Where a drone's leg meets its skid, this part joins two tubes at right angles: the skid, 19.05 mm across, runs right through and stays in for good, while the leg, 28.575 mm across, must come out for repair. From the skid's axis, the leg's end is 12 mm up and a 3 mm pin crosses it at 28 mm, square to the skid; the skid's axis lies 16 mm above the ground, and the part must not touch down in a gentle landing. A hard one sends 1,070 N up the leg, 14.5° off its axis, on grass, gravel or wet soil, and 200 are needed a year.

The two tubes are held in different ways because only one has to come out. The skid is bonded into a sleeve 47 mm long, with 0.35 mm of play on the diameter for adhesive and the tolerance of drawn tube. The leg is gripped by a slit clamp with one M3 screw and secured by the cross pin.

I mill it from 6061. The sleeve is 22.5 mm across, which leaves walls of 1.55 mm round the skid and 4.75 mm of air under the part, so a gentle landing is taken by the skid alone.

The leg stands on a floor 2.3 mm thick over the skid's bore, and its socket is 28 mm deep. At the socket's mouth the landing moment is only 1,070 N x 40 mm x sin 14.5° = 11 N m, so a 32 mm outside diameter is enough. Sloping flanks carry the load from socket to sleeve, and the clamp's lug runs down into the sleeve for support.

CAD program (build123d, mm):

```python
"""Skid tee."""

import math
from build123d import *

CLEAR = {2.2: 2.5, 3: 3.4, 4: 4.5}
COUNTERBORE = 6  # for the head of ISO 4762 M3
LEAD_IN = 0.4
TUBE_D = 28.575
GLUE_PLAY = 0.35  # in a bonded seat: drawn tube is up to 0.25 over its size
SLEEVE_D = 32.5
TUBE_PLAY = 0.15  # the mean diameter of drawn tube is within 0.13 of its size
SLEEVE_BORE = TUBE_D + TUBE_PLAY
LUG_REACH = 23.5
LUG_W = 12
LUG_SCREW = 19.5
LUG_SEAT = (COUNTERBORE, 5)  # spot face: diameter, distance from the slit's middle
SLIT_W = 1.2
SLIT_SAW = (40, 31)  # diameter, distance of its centre from the tube's
CROSS_PIN = (3, 32)
BIG_FILLET = 5
SMALL_FILLET = 3.3
SKID_D = 19.05
TEE_FLOOR = 12
TEE_TOP = 40
TEE_SHOULDER = 13
TEE_SLEEVE = (22.5, 2 * LUG_REACH)
TEE_BODY = 35  # along the skid
TEE_SOCKET_D = 32
TEE_BORE = SKID_D + GLUE_PLAY
TEE_PIN = 28
TEE_SCREW = 6  # from the mouth. The leg is clamped and pinned, so that it and the skid are replaced singly
DOWN = (Align.CENTER, Align.CENTER, Align.MAX)


def turned(angle, x, y):
    """The point (x, y) turned about the origin."""
    c, s = math.cos(math.radians(angle)), math.sin(math.radians(angle))
    return x * c - y * s, x * s + y * c


TEE_CLAMP = Plane((0, 0, TEE_TOP), x_dir=(0, 1, 0), z_dir=(0, 0, -1))


def near(items, *points):
    """The vertex or edge that is nearest to each point."""
    return [items.sort_by_distance(p)[0] for p in points]


def drill(places, d, depth):
    """Holes that go down from each place."""
    with Locations(*places):
        Cylinder(d / 2, depth, align=DOWN, mode=Mode.SUBTRACT)


def sink(places, d, mouth):
    """A 90 degree countersink or lead-in on a hole of diameter d."""
    with Locations(*places):
        Cone(d / 2 - 0.1, mouth / 2, (mouth - d) / 2 + 0.1, align=DOWN, mode=Mode.SUBTRACT)


def clamp_section(d=SLEEVE_D, blend=BIG_FILLET):
    with BuildSketch() as section:
        Circle(d / 2, align=None)
        with Locations((LUG_REACH / 2, 0)):
            Rectangle(LUG_REACH, LUG_W)
        fillet(near(section.vertices(), (d / 2, LUG_W / 2), (d / 2, -LUG_W / 2)), blend)
    return section.sketch


def clamp_screws(mouth, distances):
    return [Location(mouth) * Pos(LUG_SCREW, LUG_SEAT[1], s) * Rot(-90, 0, 0) for s in distances]


def cut_clamp(mouth, depth, distances, slit):
    """The tube's bore with its lead-in, the sawn slit, and the screws across it: clear on one side, M3 on the other."""
    entry = Location(mouth) * Rot(180, 0, 0)
    drill([entry], SLEEVE_BORE, depth)
    sink([entry], SLEEVE_BORE, SLEEVE_BORE + 2 * LEAD_IN)
    with BuildSketch(Plane(Location(mouth) * Rot(90, 0, 0))) as cut:
        SlotCenterPoint((SLIT_SAW[1], 0), (SLIT_SAW[1], slit), SLIT_SAW[0])
    extrude(cut.sketch, SLIT_W / 2, both=True, mode=Mode.SUBTRACT)
    seats = clamp_screws(mouth, distances)
    drill(seats, CLEAR[3], LUG_SEAT[1])
    drill(seats, 3, 2 * LUG_W)
    drill([s * Rot(180, 0, 0) for s in seats], LUG_SEAT[0], LUG_W)


r, s = SLEEVE_D / 2, TEE_SLEEVE[0] / 2
touch = turned(math.degrees(math.atan2(TEE_SHOULDER, r) - math.acos(s / math.hypot(r, TEE_SHOULDER))), s, 0)
ends = [Pos(0, side * TEE_SLEEVE[1] / 2) * Rot(-90 * side, 0, 0) for side in (-1, 1)]
with BuildPart() as tee:
    with BuildSketch(Plane.XZ):
        with BuildLine():
            Polyline(touch, (r, TEE_SHOULDER), (-r, TEE_SHOULDER), (-touch[0], touch[1]))
            ThreePointArc((-touch[0], touch[1]), (0, -s), touch)
        make_face()
    extrude(amount=TEE_BODY / 2, both=True)
    Cylinder(s, TEE_SLEEVE[1], rotation=(90, 0, 0))
    extrude(TEE_CLAMP * clamp_section(TEE_SOCKET_D, SMALL_FILLET), TEE_TOP - TEE_SHOULDER)
    with BuildSketch(Plane.XZ) as heel:
        Circle(s)
        Rectangle(LUG_W, TEE_SHOULDER, align=(Align.CENTER, Align.MIN))
        fillet(near(heel.vertices(), *[(side * LUG_W / 2, math.sqrt(s ** 2 - LUG_W ** 2 / 4)) for side in (-1, 1)]), SMALL_FILLET)
    extrude(amount=-LUG_REACH)
    drill(ends[:1], TEE_BORE, TEE_SLEEVE[1])
    sink(ends, TEE_BORE, TEE_BORE + 2 * LEAD_IN)
    cut_clamp(TEE_CLAMP, TEE_TOP - TEE_FLOOR, [TEE_SCREW], TEE_SCREW)
    drill([Pos(r, 0, TEE_PIN) * Rot(0, 90, 0)], CROSS_PIN[0], SLEEVE_D)

result = tee.part
```
